A welding robot's base needs a plate that shows its type, serial number, year, mass and supply data for the whole life of the machine. It goes on a flat, upright, painted iron face where about 60 mm of width and 80 mm of height are free, and there are no holes in that face. Spatter, grinding dust and cleaning solvents reach it, it carries no load, and 400 are needed a year.

The text has to outlast paint and solvents, so the plate is stainless steel 304, which needs no coating that could peel. It is a plain blank of 56 × 76 mm, which leaves about 2 mm round it on the free face.

At 1 mm thick it stays flat in handling and weighs about 34 g (5.6 × 7.6 × 0.1 cm × 7.9 g/cm³), so glue holds it easily. The plate therefore has no screw holes, and the iron needs no drilling or tapping.

Laser cutting suits 400 a year because it needs no tool. The corners have a 3 mm radius, so they don't catch a sleeve or a cleaning rag, and tumbling takes off the burr.

A blank plate would show none of the data, and solvents would take off printed ink. The type, serial number, year, mass and supply data are therefore laser-engraved, about 0.1 mm deep and in letters 3 mm high, after tumbling and before the plate is glued on. With 3 mm left free at top and bottom, there is room for 14 lines 5 mm apart (70 / 5). The serial number differs from plate to plate, so the text is in the marking laser's file and the model shows only the blank.

The model, in FreeCAD:

```python
"""Rating plate, drawn at its place on the robot: x counts forward from the upright axis on which the robot turns, y is the height above the floor,
and z = 0 is the back, which is glued to the base."""

import FreeCAD as App
import Part
from FreeCAD import Vector

THICK = 1
CORNER_RADIUS = 3

# the blank; each plate's own text is laser-engraved 0.1 deep in its front, z = 1
blank = Part.makeBox(56, 76, THICK, Vector(-128, 134, 0))
corners = [e for e in blank.Edges if abs(e.CenterOfMass.z - THICK / 2) < 1e-6]  # the four upright edges
result = blank.makeFillet(CORNER_RADIUS, corners)
Part.show(result)
```
